Each drive has two of these, so 4,000 a year. They carry the screw's thrust from a turning sleeve to a ring of rollers, at up to 1,825 rpm in grease. The sleeve's barrel is 6.46 mm across, and a collar of 13 mm backs the race on the side away from the rollers.

Ten rollers, 1.5 mm thick and 2.2 mm long with 0.1 mm chamfers, lie radially on a 10.5 mm circle and can wander 0.2 mm along their length. The worst thrust is 500 N at standstill. A fixed bore of 14.8 mm surrounds the race, and 1.2 mm of length can be spared for it.

500 N over ten rollers is 50 N each, on about 2 mm of line contact. That gives √(25 × 115,000 / (π × 0.75)) = 1.1 GPa, which soft steel would not stand for long. So the race is 100Cr6, turned and parted off, hardened to 61 HRC, then ground on both faces and in the bore.

The rollers sweep out to about 13.1 mm at most. An outside diameter of 13.5 mm keeps their ends on the flat and still leaves 0.65 mm to the fixed bore. The thickness is 1 mm, since the collar backs it almost to the rim. The 6.5 mm bore slides on the barrel with 0.04 mm of play. One face has 0.15 mm chamfers, which let it seat past the corner between barrel and collar. Turned to the rollers instead, it is still flat out to 13.2 mm.

CAD program (FreeCAD, mm):

```python
"""Thrust race."""

import FreeCAD as App
import Part
from FreeCAD import Vector

SEAM = 0.15
BARREL_D = 6.5
RACE_D, RACE_T = 13.5, 1

base = Vector(0, 0, -RACE_T)
race = Part.makeCylinder(RACE_D / 2, RACE_T, base).cut(Part.makeCylinder(BARREL_D / 2, RACE_T, base))

# Both rims of the front face
rims = [e for e in race.Edges if e.BoundBox.ZMin > -RACE_T / 2]

result = race.makeChamfer(SEAM, rims)
Part.show(result)
```
